- The part covers and clamps the fixed ring of a robot arm's turntable bearing.
- The bearing's fixed ring runs from 57.05 to 70 mm radius and is 8 mm high. Its turning ring lies inside 57 mm, flush with it on top.
- A disc of 55.5 mm radius, 5 mm thick, turns on the inner ring at the same level as this part.
- Six M3 screws at 64 mm radius, the first at 30°, pass through this part and the bearing into posts below.
- Jammed, the arm tilts the bearing with 6.0 N m, shared by the six screws.
- It is the visible top of the base, in a classroom. Stay within 85 mm of the axis.
- Make 200 a year.

The worst screw carries 6.0 / (3 × 0.064) = 31 N, and the metal bearing ring spreads it. This part only has to take the screw heads' pressure and hide the bearing, so 5 mm ABS sheet, routed, will do. It mustn't be laser-cut: ABS melts at the edge and gives off hydrogen cyanide. It also comes flush with the turning disc.

The bore sets how it runs. At 57.5 mm radius it leaves a 2 mm gap round the disc and stays 0.5 mm outside the bearing's turning ring, so when centred it rubs on neither. But the screws have 0.3 mm of play each way in its holes, and as much in the bearing's, which are 3.6 mm too. Pushed 0.6 mm aside, it would lap 0.1 mm over the turning ring, so set its flats to stand out evenly past the bearing, by 1.1 mm, before tightening the screws.

Outside it is an octagon, 77 mm to its corners. Its flats lie 71.1 mm out, just past the bearing's 70 mm, so the bearing is covered all round. The 3.6 mm screw holes keep at least 4.7 mm of plastic inside them and 5.3 mm outside.

CAD program (build123d, mm):

```python
"""Top ring."""

import math
from build123d import *

THICK = 5
WIDE = 3.6  # M3 clearance in thick plastic
TOP_RADIUS = 77
CORNER = 2
OUTER_CIRCLE = 64
DISC_RADIUS, DISC_GAP = 55.5, 2


def ring(radius, count, start=0):
    return [(radius * math.cos(a), radius * math.sin(a)) for a in (math.radians(start + 360 * k / count) for k in range(count))]


def holes(points, d):
    with Locations(*points):
        Circle(d / 2, mode=Mode.SUBTRACT)


def octagon(radius):
    shape = RegularPolygon(radius, 8, rotation=22.5, mode=Mode.PRIVATE)
    return shape.face().fillet_2d(CORNER, shape.vertices())


UPPER_AT = ring(OUTER_CIRCLE, 6, 30)

with BuildPart() as plate:
    with BuildSketch():
        add(octagon(TOP_RADIUS))
        Circle(DISC_RADIUS + DISC_GAP, mode=Mode.SUBTRACT)
        holes(UPPER_AT, WIDE)
    extrude(amount=THICK)

result = plate.part
```
